- Connects a hot vacuum chamber to a valve or gauge outside its insulation.
- Datum: the upper end. The chamber roof is 3 mm thick, with a 16.3 mm hole; its inner face lies 64.5 mm below the datum. The joint there is permanent and vacuum tight.
- The fitting above has an R 1/4 taper thread, 11 mm long.
- Fittings are tightened with up to 30 Nm, and none of it may reach the roof.
- Insulation with a 22 mm hole surrounds the pipe from 16.5 to 41.5 mm below the datum, and is lowered over it.
- Roof up to 250 °C; valves are rated for 150 °C.
- Carries air, nitrogen and water vapour.
- Three in each oven, 1,800 a year.

Two needs pull apart: a head strong enough for a spanner, and a path too thin to carry much heat. The pipe is turned from 18 mm hexagon bar in 304, which welds to the chamber and conducts heat poorly.

The top 22 mm stays hexagonal, so a second spanner takes the tightening torque. Its corners measure 20.8 mm and pass the 22 mm insulation hole. The Rp 1/4 thread is 15 mm deep, longer than the fitting's.

Below, the neck is 16 mm outside and 14 mm inside. At a 200 K difference its 47 mm² section, over 39.5 mm, passes 3.8 W. The hexagon carried all the way down, with its 11.8 mm bore, would pass about 14 W.

If the second spanner is forgotten, 30 Nm puts 30,000 / 333 = 90 MPa of shear in the neck, still below yield. The neck ends flush with the roof's inner face.

The model, in build123d:

```python
"""Port pipe."""

from build123d import *

HEIGHT = 362
FOOT_H = 10
RECESS_H = 268
STRIP_H = 61
TOP = FOOT_H + HEIGHT
AXIS_Z = FOOT_H + STRIP_H + RECESS_H / 2
BORE = 197
BSP = 13.16
BSP_CORE = 11.8
PORT_Z = TOP - 4
PIPE_HEX, PIPE_HEAD, PIPE_NECK, PIPE_BORE, PIPE_THREAD = 18, 22, 16, 14, 15
PIPE_L = PORT_Z - AXIS_Z - BORE / 2
UP, DOWN = (Align.CENTER, Align.CENTER, Align.MIN), (Align.CENTER, Align.CENTER, Align.MAX)
CUT = Mode.SUBTRACT

with BuildPart() as pipe:
    with BuildSketch():
        RegularPolygon(PIPE_HEX / 2, 6, major_radius=False)
    extrude(amount=-PIPE_HEAD)
    Cylinder(PIPE_NECK / 2, PIPE_L, align=DOWN)
    Hole(BSP_CORE / 2)
    Hole(BSP / 2, PIPE_THREAD)
    with Locations((0, 0, -PIPE_HEAD)):
        Cylinder(PIPE_BORE / 2, PIPE_L, align=DOWN, mode=CUT)
        Cone(PIPE_BORE / 2, 0, 0.18 * PIPE_BORE, align=UP, mode=CUT)  # the drill's point

result = pipe.part
```
